- Job: closes the inboard side of a rover wheel and carries the tyre's load from four cross bars to the hub.
- Datum: wheel axis and wheel mid-plane.
- Hub: a spigot of 70 mm diameter, from 43 to 47 mm inboard, ending at a 75 mm shoulder at 43 mm.
- Bars: four, 12 mm square, at 90°, centred 94.5 mm from the axis. Their ends lie 43 mm inboard and have M4 threads.
- Tyre: its bore, 204.5 mm as fitted, surrounds the bars.
- Room: a fixed fork edge stands 64 mm inboard.
- Load: 120 N radially, turning with the wheel. Drive torque goes through the wheel's other side.
- The disc comes off to change a tyre.
- Dusty yard, dry.
- Four a year.

The load is small and the part is flat, so I laser-cut it from 4 mm 6061 sheet and paint it. Four millimetres also equals the hub spigot's length, so the disc fills it.

The 70.2 mm bore slips over the spigot and centres the disc. There are no screws at the hub, because no torque passes here. Four 4.5 mm holes take M4 screws into the bar ends, and taking those out frees the disc.

The outside is 200 mm, which stays inside the tyre's bore and leaves 3.2 mm of metal outside each screw hole.

Five curved slots, 20 mm wide on a 66 mm radius, take out about 54 g. The spokes between them are still 27 mm wide at their narrowest, ample for 120 N.

The part in build123d (millimetres):

```python
"""Inner disc. z runs outboard along the wheel axis from the disc's inboard face, which lies 47 mm inboard of the wheel mid-plane.
HUB_OUT lists the hub's steps as (diameter, from z, to z), with z from the mid-plane."""

import math
from build123d import *

CLEAR = {3: 3.4, 4: 4.5, 5: 5.5, 6: 6.6, 8: 8.4}  # clearance holes


def polar(r, angle):
    return (r * math.cos(math.radians(angle)), r * math.sin(math.radians(angle)))


def circle_of(count, pcd, start=0):
    return [polar(pcd / 2, start + 360 * k / count) for k in range(count)]


DISC_D, DISC_T, DISC_SLOTS, DISC_SLOT_R, DISC_SLOT_W, DISC_SLOT_ARC = 200, 4, 5, 66, 20, 30
RIM_BARS = 4
RIM_BAR_R = 94.5
RIM_HOLES = circle_of(RIM_BARS, 2 * RIM_BAR_R)
HUB_OUT = [(70, -47, -43), (75, -43, -34), (57, -34, 43), (16.95, 43, 50)]
DOWN = (Align.CENTER, Align.CENTER, Align.MAX)


def level(z):
    return Plane.XY.offset(z)


def holes(plane, points, d, depth):
    with Locations(plane), Locations(*points):
        Cylinder(d / 2, depth, align=DOWN, mode=Mode.SUBTRACT)


bore = HUB_OUT[0][0] + 0.2
bolts = []

with BuildPart() as part:
    with BuildSketch():
        Circle(DISC_D / 2)
        Circle(bore / 2, mode=Mode.SUBTRACT)
        with BuildLine(mode=Mode.PRIVATE) as slot:
            CenterArc((0, 0), DISC_SLOT_R, 0, DISC_SLOT_ARC)
        with PolarLocations(0, DISC_SLOTS):
            SlotArc(slot.edges()[0], DISC_SLOT_W, mode=Mode.SUBTRACT)
    extrude(amount=DISC_T)
    holes(level(DISC_T), RIM_HOLES + bolts, CLEAR[4], DISC_T)

result = part.part
```
